A mitre pair turns the drive of a robot's wrist through 90°; this case holds it in grease. Datum: where the motor's axis (y, toward the hand) meets the cross shaft's axis (z).

- Motor: face at y = −31.5, pilot Ø30 × 3, four M4 on Ø46.
- Gears: Ø21.5, backs 20 mm from the datum.
- Cross shaft: comes with its gear in a bearing cartridge, Ø25, z = 20 to 31.
- Forearm wall at z = 31, with M4 threads at x = ±25, y = −24.7 and −9.7. Screws come from the −z side.
- A belt on the shaft needs ±1 mm of adjustment along y.
- The hand swings beyond y = 16; to both sides that limit falls back by 0.36 per mm of x. It holds at both ends of the adjustment.
- The forearm's end, about 68 mm wide, is open from y = −1.7 on and should be closed between z = 0 and 31.
- Below z = 0 the forearm's other half has a wall across it from y = 0.3 on. The case clears it at both ends of the adjustment.
- Peak shaft torque 0.44 N m. Three a year.

Motor pilot and cartridge seat must meet at a right angle, so the case is milled from one block of 6061-T6. The load is light: 0.44 N m at about 8.4 mm is 52 N on the teeth. Room decides the walls.

A Ø23 bore from the motor's end and a Ø22.5 bore along the cross shaft form the gear room and clear the Ø21.5 gears. Motor and cartridge close both mouths. An M4 hole on the far side takes grease. The wall beside the cartridge thins to 1.4 mm where the hand's limit slopes back; the bonded cartridge backs it.

The whole case moves with its motor, so the mesh stays set while the belt is tensioned. A 4 mm foot has four slots with 1 mm of travel each way. Two wings close the forearm's end. They start 1.5 mm from its wall, which leaves 0.5 mm at the end of the travel.

The model, in OpenSCAD:

```openscad
// Gear case. The mitre pair runs in grease, shut in by the motor and the bearing cartridge.
// The case slides in its slots to tension the wrist's belt. Here y is counted along the
// forearm: the brief's datum lies at y = CROSS_Y = 479.73

$fn = 96;
eps = 0.01;

FORE_LEN = 550;
CLEAR_M4 = 4.5;

// 100 W servo
SERVO_PILOT = 30;
SERVO_PCD = 46;

// Wrist belt: pitch, width, teeth, pulley teeth
WRIST_BELT = [3, 9, 77, 24, 36];

// The centre distance at which the belt is taut.
function belt_span(belt) =
    let (
        pitch = belt[0], teeth = belt[2], n1 = belt[3], n2 = belt[4],
        free = (teeth - (n1 + n2) / 2) * pitch
    )
    (free + sqrt(pow(free, 2) - 2 * pow((n2 - n1) * pitch / PI, 2))) / 4;

FORE_ROOT = 98.5;
FORE_ROOT_HALF = 56;
FORE_TIP_R = 30;
WRIST_GAP = 27;
WRIST_THROAT = 55.5;
THROAT_SLOPE = 0.36;
NEAR_WALL_END = 478;
CARRIER_T = 4;
CASE_HALF = 21;
CASE_FOOT_HALF = 29.5;
CASE_SCREWS = [50, 15];
CASE_SCREW_Y = 462.5;
CASE_SLIDE = 1;
GEAR_ROOM_D = 23;
CARTRIDGE_D = 25;
CARRIER_Z = WRIST_GAP + CARRIER_T;
CROSS_Y = FORE_LEN - belt_span(WRIST_BELT);
CASE_ROOM_Z = 3.5;
CASE_ROOM_END = 27.5;
MOTOR_RECESS = 3.5;
J5_MOTOR_GAP = 31.5;
SMALL_BEARING_Z = 20;

function polar(r, angle, at = [0, 0]) = at + r * [cos(angle), sin(angle)];

function bolt_circle(d, count, start = 0) =
    [for (k = [0 : count - 1]) polar(d / 2, start + 360 * k / count)];

function corners(size, at = [0, 0]) =
    [for (i = [-1, 1], j = [-1, 1]) at + [i * size[0] / 2, j * size[1] / 2]];

WRIST_AT = [0, FORE_LEN];
CROSS_AT = [0, CROSS_Y];
CASE_HOLES = corners(CASE_SCREWS, [0, CASE_SCREW_Y]);
J5_MOTOR_Y = CROSS_Y - J5_MOTOR_GAP;
J5_MOTOR_SCREWS = bolt_circle(SERVO_PCD, 4, 45);
GREASE_AT = [0, CROSS_Y - 11];

// Round holes from z0 to z1.
module bore(d, z0, z1, at) {
    translate([at[0], at[1], z0]) cylinder(d = d, h = z1 - z0);
}

// Holes that go into the motor's face at these places (x, z).
module drill(points, d, depth) {
    for (p = points)
        translate([p[0], J5_MOTOR_Y - eps, p[1]])
            rotate([-90, 0, 0])
                cylinder(d = d, h = depth + eps);
}

// A sketch extruded from z0 to z1.
module slab(z0, z1) {
    translate([0, 0, z0]) linear_extrude(height = z1 - z0) children();
}

module block(xs, ys) {
    translate([xs[0], ys[0]]) square([xs[1] - xs[0], ys[1] - ys[0]]);
}

// The forearm's straight flanks, tangent to its root and tip circles.
module fore_outline() {
    root = [0, FORE_ROOT];
    a = asin((FORE_ROOT_HALF - FORE_TIP_R) / (FORE_LEN - FORE_ROOT));
    polygon([
        polar(FORE_ROOT_HALF, a, root),
        polar(FORE_TIP_R, a, WRIST_AT),
        polar(FORE_TIP_R, 180 - a, WRIST_AT),
        polar(FORE_ROOT_HALF, 180 - a, root)
    ]);
}

// All that stays clear of the swinging hand.
module below_throat() {
    y = FORE_LEN - WRIST_THROAT;
    polygon([
        [0, y],
        [-80, y - 80 * THROAT_SLOPE],
        [-80, 0],
        [80, 0],
        [80, y - 80 * THROAT_SLOPE]
    ]);
}

// The gear case with the two wings that close the forearm's throat.
module case_outline(half, corner) {
    offset(r = -corner) offset(delta = corner)
        intersection() {
            union() {
                intersection() {
                    fore_outline();
                    block([-500, 500], [NEAR_WALL_END + CASE_SLIDE + 0.5, FORE_LEN]);
                }
                block([-half, half], [J5_MOTOR_Y, FORE_LEN]);
            }
            below_throat();
        }
}

module slot(length, d) {
    hull()
        for (j = [-1, 1])
            translate([0, j * length / 2]) circle(d = d);
}

difference() {
    union() {
        slab(-CASE_HALF, 0.2 + eps)
            block([-CASE_HALF, CASE_HALF], [J5_MOTOR_Y, NEAR_WALL_END + 0.5]);
        slab(0.2, WRIST_GAP + eps) case_outline(CASE_HALF, 5.2);
        slab(WRIST_GAP, CARRIER_Z) case_outline(CASE_FOOT_HALF, 2.2);
    }

    slab(WRIST_GAP - eps, CARRIER_Z + eps)
        for (p = CASE_HOLES)
            translate(p) slot(2 * CASE_SLIDE, CLEAR_M4);

    bore(CARTRIDGE_D, SMALL_BEARING_Z, CARRIER_Z + eps, CROSS_AT);
    bore(GEAR_ROOM_D - 0.5, CASE_ROOM_Z, CARRIER_Z + eps, CROSS_AT);
    drill([[0, 0]], SERVO_PILOT, MOTOR_RECESS);
    drill([[0, 0]], GEAR_ROOM_D, CASE_ROOM_END);
    drill(J5_MOTOR_SCREWS, 4, 10);
    bore(4, -CASE_HALF - eps, 0, GREASE_AT);
}
```
